This part passes the force of an air cylinder's crosshead to the tail of a gripper's finger.

- Pin centres: 47.5 mm apart; both pins 14 mm, parallel.
- Each end carries a bought flanged dry bush: 16 mm outside, 12 mm long in all, including a flange 1 mm thick and 22 mm across. Both flanges lie on the same side.
- Each end works in a fork with a 12.3 mm gap, whose floor is 12.5 mm from the pin's axis.
- Load: 9.5 kN in compression if one jaw touches first, 9.4 kN in tension if the jaws stick, both at 9 bar.
- It swings through 34° each stroke.
- Warm, with some flash dust.
- Yearly need: 300.

The bush sets the thickness: 12 mm less its 1 mm flange leaves an 11 mm plate, and the pair fills the 12.3 mm fork with 0.3 mm of play.

The ends are rounded to 12 mm, which clears the fork's floor by 0.5 mm. Around a 16 mm bore that leaves 4 mm of metal a side. In tension the eye carries 9,400 / (2 × 4 × 11) = 107 MPa, low for 42CrMo4 at 30 HRC. The sides run straight between the eyes; a waist would save a few grams and add nothing.

The flat outline suits laser cutting from pre-hardened plate, which needs no heat treatment later. Both faces are then milled, and both eyes reamed in one set-up to hold the centre distance. A 1 mm lead-in starts the bushes.

The model, in CadQuery:

```python
"""Link. Origin: in the crosshead's eye, on the face that the bushes' flanges lie on."""

import cadquery as cq

EDGE = 1
EYE_R = 12
LINK_L = 47.5
LINK_BUSH_D = 16
LINK_BUSH_L = 12
LINK_FLANGE = 1
LINK_T = LINK_BUSH_L - LINK_FLANGE

link = (
    cq.Workplane("XY")
    .pushPoints([(LINK_L / 2, 0)])
    .slot2D(LINK_L + 2 * EYE_R, 2 * EYE_R)
    .extrude(-LINK_T)
    .faces(">Z")
    .workplane(origin=(0, 0, 0))
    .pushPoints([(0, 0), (LINK_L, 0)])
    .cskHole(LINK_BUSH_D, LINK_BUSH_D + 2 * EDGE, 90)
)

result = link
```
